- Closes the front of a drone's electronics bay against splashes and carries a status lamp.
- Datum: middle of the panel, seen from outside.
- Above and below: plates 1.5 mm thick with 44 mm between them. Each has two slots 1.8 mm wide, centred 40 mm left and right, that take tabs 16 mm long.
- Left and right: arm fittings, with 146 mm free between them.
- Lamp: 27 x 27 mm, taped to the middle of the outer face. Its lead goes inside on the right through a grommet that needs a 10 mm hole and has a 13 mm lip.
- The plates carry the flight loads; the panel sees only knocks and wind.
- 300 a year.

With no flight load to carry, this can be 1.5 mm phenolic laminate, which needs no coating against the wet. It is routed flat.

The body is 145 x 43.7 mm: half a millimetre short of the arm fittings at each end and 0.15 mm short of each plate. Four tabs make it 46.7 mm high overall, so they stop just below the plates' outer faces. Once both plates are on, the tabs trap the panel and no screws are needed.

A round cutter can't leave a square corner at the root of a tab. A 2.2 mm relief on either side of each tab lets the panel's edge sit properly. The lead's hole is 23 mm right of the middle and 4 mm up, which keeps the grommet's lip 3 mm from the lamp.

The model, in CadQuery:

```python
"""Front panel."""

import cadquery as cq

BAY, PLATE = 44, 1.5
PANEL_L = 145
PANEL_PLAY = 0.15
TAB_W, TAB_PITCH, TAB_RELIEF = 16, 80, 1.1
LEAD_HOLE = 10
LAMP_GROMMET = (23, 4)

high = BAY - 2 * PANEL_PLAY

# relief holes at the root corners of the tabs
relief_points = [
    (tab * TAB_PITCH / 2 + side * (TAB_W / 2 + TAB_RELIEF), edge * high / 2)
    for tab in (-1, 1)
    for side in (-1, 1)
    for edge in (-1, 1)
]
reliefs = cq.Workplane("XY").pushPoints(relief_points).circle(TAB_RELIEF).extrude(PLATE)

# tabs stand one plate thickness proud of the long edges
tabs = (
    cq.Workplane("XY")
    .rarray(TAB_PITCH, high + PLATE, 2, 2)
    .rect(TAB_W, PLATE)
    .extrude(PLATE)
)

result = (
    cq.Workplane("XY")
    .rect(PANEL_L, high)
    .pushPoints([LAMP_GROMMET])
    .circle(LEAD_HOLE / 2)
    .extrude(PLATE)
    .cut(reliefs)
    .union(tabs)
)
```
